We need the carrier tray for 96 pipette tips, 500,000 a year, used once in a robot at 15 to 30 °C.

Datum: the top face and centre of the robot's carrier. Its opening is 115.2 x 74.2 mm. The lip along the long sides is 77.9 mm across the outside and 3.5 mm deep. Room is 135 x 95 mm in plan and 15 mm upward.

The tips hang 8 x 12 at 9 mm pitch and lift straight out. Each has a collar 8.2 mm high, 8.0 mm across at its lower face. Below that is a neck, 6.6 mm narrowing to 6.49 over 5.2 mm, then a thin stem. Fingers must not touch the rims.

Eight tips in one column (across the short way) get 15 N each and may sink 1 mm. The tray goes in by hand with under 20 N, holds against 10 N, and is freed one-handed with under 10 N a finger.

The tray is one injection moulding in medical polypropylene, which is cheap and can twist without cracking.

A 2 mm deck lies on the carrier. Sleeves reach 6 mm below it and guide the whole neck with 0.25 mm of play. Their holes narrow downward like the necks, so the core's pins pull out upward. Ribs 5.8 mm deep cross the short span between the columns and merge with the sleeves, so neighbours help a loaded column.

Three longer ribs and four short ones at the ends centre the tray with 0.1 mm a side. The wall rises 11.8 mm, 1.6 mm above the rims, but is open at the latches.

The lip is too shallow for a bending hook, so each latch rocks on two bars, 1.4 mm square and 3 mm long. Pinching the pads swings the hooks out of their 0.49 mm bite at about 2.8 N. The bars then stand close to yield, which a single use allows. A window behind each hook saves a slide in the mould.

The model, in build123d:

```python
"""Tray."""

from math import radians, tan
from build123d import *

PITCH, COLUMNS, ROWS = 9, 12, 8  # microplate grid, ANSI/SLAS 4
FIELD_W = (ROWS - 1) * PITCH
DRAFT = 0.6
NECK_D = 6.6
TRAY_L, TRAY_W, TRAY_H, CORNER_R = 121, 82, 11.8, 1.8
DECK_T, WALL_T = 2, 1.2
ROOT_R = 0.4
RELIEF_L, RELIEF_T = 57, 0.15
WEB_LEG, WEB_T, WEB_R = 10, 1, 6
NOTCH_L, NOTCH_R = 18, 1
GUSSET_T, GUSSET_W, GUSSET_H = 1, 4, 6
SLEEVE_D, SLEEVE_H, SLEEVE_R = 8.5, 6, 0.5
HOLE_D, LEAD_IN = NECK_D + 0.25, 0.15  # the hole narrows downward as the neck does
BRIDGE_W, GATE_BOSS_D = 2, 2.4
RIB_T, RIB_H, RIB_SLOPE, RIB_R = 1.1, 5.8, 15, 1
RIB_END, SKIRT_X = 35, 6 * PITCH
GUIDE_X, GUIDE_Y, GUIDE_END_X, GUIDE_END_Y = 5 * PITCH, 3 * PITCH, 57.5, 37  # guide ribs centre the tray in the carrier
LATCH_W, LATCH_Y, LATCH_T, LATCH_R = 9.5, 39.2, 1.5, 1  # inner face and thickness at the deck's underside
LATCH_UP, LATCH_DOWN, LATCH_LEAN, LEG_LEAN = 9.6, 4.8, 12, 7
PAD_Z, PAD_T, PAD_BEVEL = 6.4, 0.7, 1
HOOK_W, HOOK_DROP = 6, 3.6
HOOK_OUT, HOOK_LAND = 0.7, 0.15
RAMP_R, FOOT_T = 2, 0.3  # the hook's ramp runs on across the foot
BAR_A, BAR_L, WINDOW_R = 1.4, 3, 0.5  # the square's side, the free length, and the deck's corners round the bars
SHUT_OFF = 3  # draft where the mould's halves slide on each other
GRID = GridLocations(PITCH, PITCH, COLUMNS, ROWS).locations


def slope(height, angle=DRAFT):
    return height * tan(radians(angle))


HOOK_ROOT = LATCH_Y - slope(HOOK_DROP)
HOOK_Y = HOOK_ROOT - HOOK_OUT
HOOK_FRONT = [(HOOK_W / 2 + slope(z + HOOK_DROP, SHUT_OFF), z) for z in (-LATCH_DOWN, 0)]
WINDOW_L, WINDOW_Y = LATCH_W + 2 * BAR_L, HOOK_Y - slope(HOOK_DROP, SHUT_OFF)
BAR_Y = LATCH_Y + LATCH_T - BAR_A / 2


def latch_back(z):
    """The point at that height on the latch's inner face, which leans out above the bars."""
    return LATCH_Y + (slope(z - BAR_A, LATCH_LEAN) if z > BAR_A else slope(abs(z))), z


def latch_face(z, out=0):
    """The point at that height on the latch's outer face, or so far outside it."""
    return LATCH_Y + LATCH_T + slope(z, LATCH_LEAN if z > 0 else LEG_LEAN) + out, z


def make_block(side, front):
    """A block with that outline (y, z) from the side, and those half widths (x, z) from the front, bottom to top."""
    with BuildPart() as block:
        with BuildSketch(Plane.YZ):
            Polygon(*side, align=None)
        extrude(amount=NOTCH_L, both=True)
        with BuildSketch(Plane.XZ):
            Polygon(*front, *[(-x, z) for x, z in reversed(front)], align=None)
        extrude(amount=TRAY_W, both=True, mode=Mode.INTERSECT)
    return block.part


def make_latch():
    """The latch on the +y side: a push on the pad twists the bars and swings the hook clear of the carrier."""
    foot, nose, toe = latch_back(-LATCH_DOWN), (HOOK_Y, -HOOK_DROP - HOOK_LAND), latch_face(-LATCH_DOWN, -FOOT_T)
    side = [foot, latch_face(-LATCH_DOWN), latch_face(0), latch_face(PAD_Z), latch_face(PAD_Z, PAD_T),
            latch_face(LATCH_UP - PAD_BEVEL, PAD_T * 2 / 3), latch_face(LATCH_UP, -PAD_T / 2),
            latch_back(LATCH_UP), latch_back(BAR_A), latch_back(0)]
    with BuildPart() as latch:
        add(make_block(side, [(LATCH_W / 2 - slope(abs(z)), z) for z in (-LATCH_DOWN, 0, LATCH_UP)]))
        fillet(latch.edges().filter_by(Axis.Y).group_by(Axis.Z)[-1], LATCH_R)
        # hook and ramp
        add(make_block([foot, latch_back(0), (HOOK_ROOT, -HOOK_DROP), (HOOK_Y, -HOOK_DROP), (HOOK_Y, -LATCH_DOWN)], HOOK_FRONT))
        with BuildSketch(Plane.YZ):
            with BuildLine():
                RadiusArc(toe, nose, RAMP_R)
                Polyline(nose, (HOOK_Y, -LATCH_DOWN), toe)
            make_face()
        extrude(amount=LATCH_W, both=True, mode=Mode.SUBTRACT)
        # the bars are flush with the deck's underside, and end in the deck
        with BuildSketch():
            with Locations((0, BAR_Y)):
                Rectangle(NOTCH_L, BAR_A)
        extrude(amount=BAR_A, taper=DRAFT)
    return latch.part


def make_rib(reach, ends=2):
    """A rib under the deck that reaches so far along +y, or both ways; its sloping ends lead the tray into the carrier."""
    align = (Align.CENTER, Align.CENTER if ends == 2 else Align.MIN)
    with BuildPart() as rib:
        with BuildSketch():
            Rectangle(RIB_T, ends * reach, align=align)
        with BuildSketch(Plane.XY.offset(-RIB_H)):
            Rectangle(RIB_T - 2 * slope(RIB_H), ends * (reach - slope(RIB_H, RIB_SLOPE)), align=align)
        loft(ruled=True)
        fillet(rib.edges().filter_by(Axis.X).group_by(Axis.Z)[0].sort_by(Axis.Y)[-ends:], RIB_R)
    return rib.part


def make_sleeve():
    with BuildPart() as sleeve:
        with BuildSketch():
            Circle(SLEEVE_D / 2)
        extrude(amount=-SLEEVE_H, taper=DRAFT)
        fillet(sleeve.edges().sort_by(Axis.Z)[0], SLEEVE_R)
    return sleeve.part


def make_hole():
    with BuildPart() as hole:
        with BuildSketch(Plane.XZ):
            Polygon((0, -SLEEVE_H), (HOLE_D / 2 - slope(DECK_T + SLEEVE_H), -SLEEVE_H), (HOLE_D / 2, DECK_T - LEAD_IN),
                    (HOLE_D / 2 + LEAD_IN, DECK_T), (0, DECK_T), align=None)
        revolve(axis=Axis.Z)
    return hole.part


inner_l, inner_w, wall_h = TRAY_L - 2 * WALL_T, TRAY_W - 2 * WALL_T, TRAY_H - DECK_T
deck = Plane.XY.offset(DECK_T)
webs = [Location((sx * (TRAY_L - WEB_LEG) / 2, sy * (TRAY_W - WEB_LEG) / 2), -45 * sx * sy) for sx in (-1, 1) for sy in (-1, 1)]
with BuildPart() as tray:
    # deck, wall and corner webs
    with BuildSketch():
        RectangleRounded(TRAY_L, TRAY_W, CORNER_R)
    extrude(amount=TRAY_H, taper=DRAFT)
    with BuildSketch(deck) as room:
        RectangleRounded(inner_l, inner_w, CORNER_R - WALL_T)
        with Locations(webs):
            Rectangle(2 * WEB_LEG, WEB_T, mode=Mode.SUBTRACT)
        fillet(room.faces().sort_by(SortBy.AREA)[-1].vertices(), WEB_R)
    extrude(amount=wall_h, taper=-DRAFT, mode=Mode.SUBTRACT)
    fillet(tray.faces().filter_by(Axis.Z).group_by(Axis.Z)[1].sort_by(SortBy.AREA)[-1].edges(), ROOT_R)
    with BuildSketch(deck.offset(2 * ROOT_R)):  # the long walls are thinner in the middle
        Rectangle(RELIEF_L, inner_w + 2 * RELIEF_T)
    extrude(amount=wall_h, taper=-DRAFT, mode=Mode.SUBTRACT)
    # gussets, notches, windows and latches
    with PolarLocations(0, 2):
        add(make_block([(inner_w / 2 - GUSSET_W, DECK_T), (TRAY_W / 2 - WALL_T / 2, DECK_T), (TRAY_W / 2 - WALL_T / 2, DECK_T + GUSSET_H)],
                       [(NOTCH_L / 2 + GUSSET_T - slope(z - DECK_T), z) for z in (DECK_T, TRAY_H)]))
    with BuildSketch(deck):
        Rectangle(NOTCH_L, 2 * TRAY_W)
    extrude(amount=wall_h, taper=-DRAFT, mode=Mode.SUBTRACT)
    fillet([e for e in tray.edges().filter_by(Axis.Y).group_by(Axis.Z)[-1] if abs(e.center().X) < NOTCH_L], NOTCH_R)
    with BuildSketch():  # the deck's edge runs on into each notch as far as the bars
        with GridLocations(0, TRAY_W, 1, 2):
            RectangleRounded(WINDOW_L, TRAY_W - 2 * WINDOW_Y, WINDOW_R)
    extrude(amount=DECK_T, taper=-DRAFT, mode=Mode.SUBTRACT)
    fillet([e for e in tray.edges(Select.LAST).filter_by(Axis.Z, tolerance=2 * DRAFT) if abs(e.center().Y) > BAR_Y], WINDOW_R)
    with PolarLocations(0, 2):
        add(make_latch())
    # ribs run right across between the columns of sleeves; the outer ones are skirts, with two guide ribs each
    for x in range(-SKIRT_X, SKIRT_X + 1, PITCH):
        with Locations((x, 0)):
            add(make_rib(GUIDE_END_Y if abs(x) in (0, GUIDE_X) else RIB_END))
    with Locations([Location((side * SKIRT_X, y), -90 * side) for side in (-1, 1) for y in (-GUIDE_Y, GUIDE_Y)]):
        add(make_rib(GUIDE_END_X - SKIRT_X, ends=1))
    with BuildSketch():  # the melt enters by this boss
        Circle(GATE_BOSS_D / 2)
    extrude(amount=-SLEEVE_H, taper=DRAFT)
    # sleeves, bridged along each column, and their holes
    with BuildSketch():
        with GridLocations(PITCH, 0, COLUMNS, 1):
            Rectangle(BRIDGE_W, FIELD_W)
    extrude(amount=-RIB_H, taper=DRAFT)
    with Locations(GRID):
        add(make_sleeve())
        add(make_hole(), mode=Mode.SUBTRACT)

result = tray.part
```
